- Drives the 8:1 reduction between a small stepper motor and the lead screw of a syringe pump.
- Distances are along the motor's axis from its mounting face.
- Motor shaft: 4 mm diameter, 10 mm long, with a flat 0.5 mm deep from 2 to 10 mm.
- Mating wheel: brass, 96 teeth, module 0.3, 20° pressure angle, profile shift -0.3. Its axis is 16.2 mm away and its teeth lie at 18 to 22 mm.
- The motor's mounting block fills 0 to 6 mm. It is slid over the fitted pinion, through a 15 mm bore.
- A bearing block begins at 28 mm.
- Torque up to 20 N mm, in either direction, at no more than 48 rpm. Greased.
- Quantity: 300 a year.

A ratio of 8:1 with 96 teeth leaves 12 on the pinion. At module 0.3 their root circle is only 3.03 mm, smaller than the 4 mm shaft, so the teeth cannot sit on the shaft. They are cut on a solid stub beyond its end.

The hub is 11 mm in diameter and passes the 15 mm bore. It grips 6.5 mm of shaft, with an M3 set screw on the flat. Its 7.5 mm deep bore leaves 1 mm beyond the shaft's end.

Between hub and teeth a 3 mm neck, just under the root circle, and a 2.5 mm chamfer on the hub let the hob run out, if it is no more than 16 mm in diameter; a 25 mm one would cut into the hub. The neck is the weak point: 20 N mm at 1.8 mm radius is 11 N, which 7.5 mm out bends it with about 31 MPa.

Twelve standard teeth would be undercut, so they are shifted by +0.3, which the wheel's -0.3 balances. The toothed length of 5 mm overlaps the wheel by 0.5 mm each side.

Each pinion tooth meshes eight times as often as a wheel tooth, so the pinion is the harder metal, 303 stainless.

CAD program (CadQuery, mm):

```python
"""Pinion. Cut on its own stub, beyond the motor's shaft; neck and chamfer let the hob run out.

z runs away from the motor, from the hub's open end, which sits 3.5 mm from the motor's mounting face.
"""

import math
import cadquery as cq

MODULE = 0.3
PINION_TEETH = 12
SHIFT = 0.3
BACKLASH = 0.03
GEAR_BORE, HUB_D, HUB_L = 4.02, 11, 9
PINION_L = 19
PINION_W = 5
PINION_NECK_D = 3
PINION_CHAMFER = 2.5
PINION_BORE_DEEP = 7.5
PINION_GRUB_AT = 3.5


def gear_outline(plane, teeth, shift):
    """Involute teeth of 20 degrees; the first lies on +x."""
    pitch_r = MODULE * teeth / 2
    base, root, tip = pitch_r * math.cos(math.radians(20)), pitch_r + (shift - 1.25) * MODULE, pitch_r + (shift + 1) * MODULE
    involute = lambda r: math.tan(a := math.acos(min(base / r, 1))) - a
    half = lambda r: ((math.pi / 2 + 2 * shift * math.tan(math.radians(20))) * MODULE - BACKLASH) / (2 * pitch_r) + involute(pitch_r) - involute(r)
    polar = lambda r, angle: (r * math.cos(angle), r * math.sin(angle))
    middle = pitch_r + shift * MODULE
    step = 2 * math.pi / teeth

    gear = plane.moveTo(*polar(root, -half(root)))
    for i in range(teeth):
        mid = i * step
        gear = (
            gear.threePointArc(polar(middle, mid - half(middle)), polar(tip, mid - half(tip)))
            .lineTo(*polar(tip, mid + half(tip)))
            .threePointArc(polar(middle, mid + half(middle)), polar(root, mid + half(root)))
            .threePointArc(polar(root, mid + step / 2), polar(root, mid + step - half(root)))
        )
    return gear.close()


hub = cq.Workplane("XY").circle(HUB_D / 2).extrude(HUB_L).faces(">Z").edges().chamfer(PINION_CHAMFER)
neck = cq.Workplane("XY").circle(PINION_NECK_D / 2).extrude(PINION_L)
teeth = gear_outline(cq.Workplane("XY", origin=(0, 0, PINION_L)), PINION_TEETH, SHIFT).extrude(-PINION_W)
bore = cq.Workplane("XY").circle(GEAR_BORE / 2).extrude(PINION_BORE_DEEP)
grub = cq.Workplane("YZ", origin=(0, 0, PINION_GRUB_AT)).circle(3 / 2).extrude(HUB_D)

result = hub.union(neck).union(teeth).cut(bore).cut(grub)
```
